A plate carries a drone's three-axis camera gimbal on four rubber mounts. The datum is the yaw axis at the top of the fixed shelf below. The mounts stand ±23 mm across, 10 mm ahead and 14 mm behind; their 5 mm necks grip a sheet 1.5 mm thick with its underside at +6 mm. The yaw motor, 17 mm across, hangs from a face at +4.3 mm by three M1.6 screws on a 9.6 mm circle, one straight ahead, through a 29 mm hole in the shelf. The part below it turns 25° each way and must be stopped at 30°: it has a 2.6 mm peg, 11.6 mm behind the axis, that reaches up to +3.9 mm. Three leads rise through the motor's hollow shaft with small flat plugs already on them. A circuit board lies above, its underside at +10.8 mm, with 1.7 mm thread-forming screws ±15.5 mm across, 10.5 mm ahead and 17.5 mm behind. The gimbal weighs about 40 g; 20,000 plates a year.

The mounts want a 1.5 mm sheet, while the motor's face lies 1.7 mm below that sheet. So the plate is 56 × 35 mm with a shallow cup in the middle. The cup has a 2.2 mm floor for the motor screws, and its walls slope 10°, so it leaves the mould easily.

Two lugs on the underside stand on either side of the peg's path. They reach down to +2.1 mm and overlap the peg by 1.8 mm, and their faces meet it 30° each way.

A slot, 3.4 mm wide and 11.4 mm long, runs back from the axis through the cup's floor. The finished gimbal can be offered up with its plugs on, and nobody has to thread wires during final assembly.

Four bosses, 3.6 mm across, carry the board. It rides on the soft side of the mounts, so the motor leads never bridge them.

All this comes from one two-plate mould, parted at the underside. PC is tough enough for the thin lugs when they are struck, but it cracks from sharp inside corners, so the lugs' roots are rounded by 0.5 mm. The lugs stand 0.9 mm clear of the cup, and the radius runs all round them. If a hand forces the peg against a lug's tip with 10 N, its root is bent with 25 MPa, and PC yields at about 60 MPa.

CAD program (OpenSCAD, mm):

```openscad
// Gimbal plate, where it stands in the drone: the yaw axis is at x = 0, y = -87, the shelf's top at z = 60.2, and ahead is -y.

$fn = 96;
eps = 0.01;

WALL = 1.5;  // the plate's sheet, and the shelf
BORE_DRAFT = 0.6;  // ribs, bosses and pockets
SMALL_BOSS_D = 3.6;
SMALL_PILOT_D = 1.4;
SHELF_Z = 58.7;  // underside of the shelf
SHELF_TOP = SHELF_Z + WALL;
YAW_Y = -87;
GIMBAL_MOTOR_D = 17;
GIMBAL_SCREW_R = 4.8;
LINK_T = 2.2;
LINK_HOLE_D = 1.8;
YAW_SEAT_Z = 64.5;
YAW_RANGE = 25;
OVERTRAVEL = 5;
// the stop peg's distance from the yaw axis, its diameter and its length; the lugs' thickness
STOP_R = 11.6;
STOP_D = 2.6;
STOP_L = 7.6;
LUG_T = 1.8;
LUG_ROOT_R = 0.5;  // PC cracks from sharp inside corners, and the lugs are struck
PLUG_SLOT = [3.4, 8];  // in the gimbal plate: the leads of the finished gimbal pass with their plugs
DAMPERS = [[23, -97], [23, -73]];
DAMPER_NECK_D = 5;
DAMPER_H = 6;
PLATE_Z = SHELF_TOP + DAMPER_H;
GIMBAL_BOARD_Z = 71;
GIMBAL_BOARD_SCREWS = [[15.5, -97.5], [15.5, -69.5]];

function lean(height, draft) = abs(height) * tan(draft);

// Each point and its twin on the right side.
function pairs(points) = [for (p = points, side = [1, -1]) [side * p.x, p.y]];

// A round post of diameter d at z0, narrowing toward z1; a negative draft widens it.
module post(d, z0, z1, draft = BORE_DRAFT) {
    end_r = d / 2 - lean(z1 - z0, draft);
    translate([0, 0, min(z0, z1)])
        cylinder(h = abs(z1 - z0), r1 = z0 < z1 ? d / 2 : end_r, r2 = z0 < z1 ? end_r : d / 2);
}

module posts(d, z0, z1, places, draft = BORE_DRAFT) {
    for (at = places)
        translate(at) post(d, z0, z1, draft);
}

// Upright section of a lug: width at z0, narrowing toward z1 below, with a fillet at the root.
module lug_section(width, z0, z1, draft) {
    steps = 24;
    root = width / 2 + LUG_ROOT_R * (1 / cos(draft) - tan(draft));
    flank = [
        [root, z0 + eps],
        for (i = [0 : steps])
            let (a = i * (90 - draft) / steps)
            [root - LUG_ROOT_R * sin(a), z0 - LUG_ROOT_R * (1 - cos(a))],
        [width / 2 - lean(z1 - z0, draft), z1]
    ];
    polygon([
        each flank,
        for (i = [len(flank) - 1 : -1 : 0]) [-flank[i].x, flank[i].y]
    ]);
}

// Two radial lugs that a stop peg meets, OVERTRAVEL beyond travel to each side of middle.
module stop_lugs(middle, travel, inner_r, z0, z1, draft) {
    face = STOP_D / 2 - lean(STOP_L - 1, 1.5);
    outer_r = STOP_R + 1.4;
    length = outer_r - inner_r;
    for (side = [1, -1])
        rotate(middle + side * (travel + OVERTRAVEL))
            translate([(inner_r + outer_r) / 2, side * (face + LUG_T / 2), 0])
                intersection() {
                    rotate([90, 0, 0])
                        linear_extrude(LUG_T + 4 * LUG_ROOT_R, center = true)
                            lug_section(length, z0, z1, draft);
                    rotate([90, 0, 90])
                        linear_extrude(length + 4 * LUG_ROOT_R, center = true)
                            lug_section(LUG_T, z0, z1, draft);
                }
}

x = DAMPERS[0].x;
y0 = DAMPERS[0].y;
y1 = DAMPERS[1].y;
centre = [0, YAW_Y];
top = PLATE_Z + WALL;
bosses = pairs(GIMBAL_BOARD_SCREWS);

difference() {
    union() {
        translate([0, (y0 + y1) / 2 + 0.5, PLATE_Z])
            linear_extrude(WALL)
                offset(r = 5)
                    square([2 * x, y1 - y0 + 1], center = true);
        translate(centre) {
            // clear of the cup, so that the fillet runs all round
            stop_lugs(90, YAW_RANGE, GIMBAL_MOTOR_D / 2 + 1.6, PLATE_Z, YAW_SEAT_Z - 2.2, BORE_DRAFT);
            post(GIMBAL_MOTOR_D + 1, YAW_SEAT_Z, PLATE_Z + eps, -10);
        }
        posts(SMALL_BOSS_D, GIMBAL_BOARD_Z, top - eps, bosses, -BORE_DRAFT);
    }

    translate(centre) {
        post(GIMBAL_MOTOR_D - 2, YAW_SEAT_Z + LINK_T, top + eps, -10);
        translate([0, 0, YAW_SEAT_Z - eps])
            linear_extrude(top - YAW_SEAT_Z + 2 * eps)
                hull()
                    for (y = [0, PLUG_SLOT[1]])
                        translate([0, y]) circle(d = PLUG_SLOT[0]);
        for (angle = [270, 30, 150])
            rotate(angle)
                translate([GIMBAL_SCREW_R, 0])
                    post(LINK_HOLE_D, YAW_SEAT_Z - eps, top + eps, 0);
    }
    posts(SMALL_PILOT_D, GIMBAL_BOARD_Z + eps, PLATE_Z - eps, bosses);
    posts(DAMPER_NECK_D, PLATE_Z - eps, top + eps, pairs(DAMPERS), 0);
}
```
